Once a coil side lies in its slot, something must close the slot toward the rotor, hold the wires back and insulate them from the tooth tips at 560 V DC. The slot runs 69 mm through a steel stack and opens through a 1.8 mm mouth; behind the tooth tips, 18.9 mm from the shaft axis, the room between 0.2 mm liners is 3.2 mm wide and grows by 0.35 mm for every millimetre outward, and the liners are 75 mm long and start 19.15 mm from the axis. The part goes in lengthwise together with the wires, sees up to 130 °C with short trips to 145 °C, and 18 go into each of 6,000 motors a year.

A flat strip would leave a path for current round its edges, so the wedge is a cap with two legs. The legs lie inside the liners and overlap them by 2 mm, which lengthens the way from wire to tooth. The crown bridges the 1.8 mm mouth behind the tooth tips.

It is made of 0.25 mm PET film, formed hot over a ridge and trimmed at the ends of its legs. The U shape stiffens the thin film along its length, which helps when it is drawn in with the wires. The legs spread with the slot from 3.2 to 4.0 mm, well over the mouth's 1.8 mm, so the wedge cannot drop out.

At 74.5 mm it is 0.5 mm shorter than the liners and covers the wires 2.75 mm beyond the stack at each end. PET is usually rated for 130 °C, so hotter spells shorten its life.

The model, in CadQuery:

```python
"""Slot wedge."""

from math import cos, radians, tan
import cadquery as cq

SHEET_T, SHEETS = 0.5, 138
STACK_L = SHEET_T * SHEETS
SLOTS = 18
TOOTH_W = 3
SLOT_FROM = 18.9
SLOT_PITCH = 360 / SLOTS
LINER_T, LINER_OVER = 0.2, 3
LINER_L = STACK_L + 2 * LINER_OVER
WEDGE_T, WEDGE_LAP, WEDGE_L = 0.25, 2, LINER_L - 0.5  # a cap whose legs lie inside the liner's
LINER_FROM = SLOT_FROM + WEDGE_T


def slot_half_width(x, liner=0.0):
    """Half the width of a stator slot at x, between parallel teeth."""
    half = radians(SLOT_PITCH / 2)
    return x * tan(half) - (TOOTH_W / 2 + liner) / cos(half)


def slot_throat(inset):
    """The slot from the tooth tips to the end of the wedge's legs, that far inside the wedge's outer face."""
    x0, x1 = SLOT_FROM + inset, LINER_FROM + WEDGE_LAP
    y0, y1 = (slot_half_width(x, LINER_T + inset) for x in (x0, x1))
    return (
        cq.Workplane("XY")
        .polyline([(x0, -y0), (x1, -y1), (x1, y1), (x0, y0)])
        .close()
        .extrude(WEDGE_L)
        .edges("|Z")
        .edges("<X")
        .fillet(2 * WEDGE_T - inset)
    )


wedge = slot_throat(0).cut(slot_throat(WEDGE_T))

result = wedge
```
